Air for a 45 W computer enters a delivery robot's nose through a low slot in its right flank. Design the grille behind that slot.

Datum: y = 0 at the middle wheels, negative forward; z from the ground. The slot runs from z 243 to 274. Its rear edge is at y -137. Its front edge slopes from y -324 at the bottom to y -315 at the top, and all corners are rounded. The shell is 3 mm thick. Its flank leans 2.5 degrees in plan and, forward of about y -305, curves into the nose with an 80 mm radius. It also rolls under with a 52 mm radius, which begins at z 238 at the slot's rear end and at z 246 at its front end.

Keep out fingers, leaves and anything over 4 mm thick. Leave as much open area as that allows. The grille fits from inside the shell and nothing may show outside. It sees spray, dust and an occasional kick. Annual need: 100, one a robot.

A bent metal mesh would have to follow the curve at the front end. A powder-printed grille simply has that curve, and at 100 a year it needs no tool. It is PA12, painted black.

The plate follows the inside of the shell at a distance of 0.15 mm, the bond line, and is 3.5 mm thick. It reaches 6 mm past the slot, and about 5 mm at the foot of the sloping front end, which gives the adhesive a band and hides the edge.

The holes are 3.4 mm squares at 5 mm pitch, under the 4 mm limit. The bars between them are 1.6 mm wide and 3.5 mm deep, so they are stiffest against a kick from outside. There are 37 by 6 holes less two, which makes 220, and 3.4² / 5² = 46 per cent of the grid is open. The slot's rounded corners and sloping front end cover a few of them in part. The two left out are the front hole of the top row and the one below it. The first would break out 1.6 mm through the plate's rounded corner, and the second would leave only 0.9 mm of wall, which would spoil the adhesive's band. The shell would cover both, so no air is lost, and the other holes leave at least 2.2 mm of wall. All holes run straight across the robot, so loose powder blows out easily.

The part in build123d (millimetres):

```python
"""Right grille."""

from functools import cache
from math import radians, tan
from build123d import *

WALL = 3
NOSE_HALF = 257
NOSE_Y, NOSE_BULGE, NOSE_CORNER, NOSE_TAPER = -393, 1300, 80, 2.5
STEP_Y = -114
SHOULDER_R, TUCK_R, TUCK_Z = 62, 52, 192
HOOD_Y, HOOD_Z, HOOD_SLOPE, CROWN_SLOPE = -210, 592, 21, 3
BOND = 0.15  # bond line
GRILLE_Y, GRILLE_Z, GRILLE_PITCH, GRILLE_HOLE = (-137, -324), (243, 274), 5, 3.4
GRILLE_T = 3.5
SUB, COMMON = Mode.SUBTRACT, Mode.INTERSECT


def slope(degrees):
    return tan(radians(degrees))


def at_x(x):
    """Sketch plane with y across and z up; it extrudes toward +x."""
    return Plane.YZ.offset(x)


def outline(*corners):
    """A closed shape through corners (u, v) or (u, v, radius)."""
    if sum(a[0] * b[1] - a[1] * b[0] for a, b in zip(corners, corners[1:] + corners[:1])) < 0:
        corners = corners[::-1]
    with BuildSketch() as shape:
        Polygon(*[c[:2] for c in corners], align=None)
        for c in corners:
            if len(c) > 2:
                fillet(shape.vertices().sort_by_distance((c[0], c[1], 0))[0], c[2])
    return shape.sketch


def both_sides(*corners):
    """Corners of one half, followed by their mirror images."""
    return (*corners, *[(-c[0], *c[1:]) for c in corners[::-1]])


def creases(part, where):
    """The sharp edges of a part whose middles pass the test."""
    found, faces_of = [], {}
    for face in part.faces():
        for edge in face.edges():
            faces_of.setdefault(edge, []).append(face)
    for edge, pair in faces_of.items():
        middle = edge.position_at(0.5)
        if len(pair) == 2 and where(middle) and pair[0].normal_at(middle).get_angle(pair[1].normal_at(middle)) > 5:
            found.append(edge)
    return found


def nose_x(y):
    return NOSE_HALF + (y - STEP_Y) * slope(NOSE_TAPER)


def hood_z(y):
    return HOOD_Z + (y - HOOD_Y) * slope(HOOD_SLOPE)


@cache
def nose_plan(inset=0):
    with BuildSketch() as plan:
        add(outline(*both_sides((nose_x(-450) - inset, -450), (nose_x(-60) - inset, -60))))
        with Locations((0, NOSE_Y + NOSE_BULGE)):
            Circle(NOSE_BULGE - inset, mode=COMMON)
        fillet([v for v in plan.vertices() if v.Y < -300 and abs(v.X) > 100], NOSE_CORNER - inset)
    return plan.sketch


@cache
def nose_hull(inset=0):
    with BuildPart() as hull:
        extrude(Pos(0, 0, 150) * nose_plan(inset), 500)
        with BuildSketch(Plane.YZ):
            add(outline((-500, TUCK_Z + 10), (0, TUCK_Z - 12), (0, HOOD_Z - HOOD_Y * slope(CROWN_SLOPE)), (HOOD_Y, HOOD_Z, 250), (-500, hood_z(-500))))
            if inset:
                offset(amount=-inset)
        extrude(amount=400, both=True, mode=COMMON)
        fillet(creases(hull.part, lambda p: p.Z > 450 and p.Y < -61), SHOULDER_R - inset)
        fillet(creases(hull.part, lambda p: p.Z < 250 and p.Y < -61), TUCK_R - inset)
    return hull.part


def grille_outline(grow=0.0):
    (rear, front), (low, high) = GRILLE_Y, GRILLE_Z
    return outline((rear + grow, high + grow, 4 + grow), (front + 9 - grow, high + grow, 14 + grow), (front - grow, low - grow, 5 + grow), (rear + grow, low - grow, 13 + grow))


def grille_holes():
    """Middles of the holes; the front ones of the top two rows are left out, for the adhesive's band."""
    (rear, front), (low, high) = GRILLE_Y, GRILLE_Z
    columns, rows = int((rear - front) / GRILLE_PITCH), int((high - low) / GRILLE_PITCH)
    y, z = (rear + front - (columns - 1) * GRILLE_PITCH) / 2, (low + high - (rows - 1) * GRILLE_PITCH) / 2  # the lowest hole in front
    return [(y + i * GRILLE_PITCH, z + j * GRILLE_PITCH) for i in range(columns) for j in range(rows) if i > 0 or j < rows - 2]


@cache
def make_left_grille():
    with BuildPart() as grille:
        add(nose_hull(WALL + BOND))
        add(nose_hull(WALL + BOND + GRILLE_T), mode=SUB)
        with BuildSketch(at_x(200)):
            add(grille_outline(6))
            with Locations(*grille_holes()):
                Rectangle(GRILLE_HOLE, GRILLE_HOLE, mode=SUB)
        extrude(amount=80, mode=COMMON)
    return grille.part


part = make_left_grille()

with BuildPart() as other:
    add(part)
    mirror(about=Plane.YZ, mode=Mode.REPLACE)

result = other.part
```
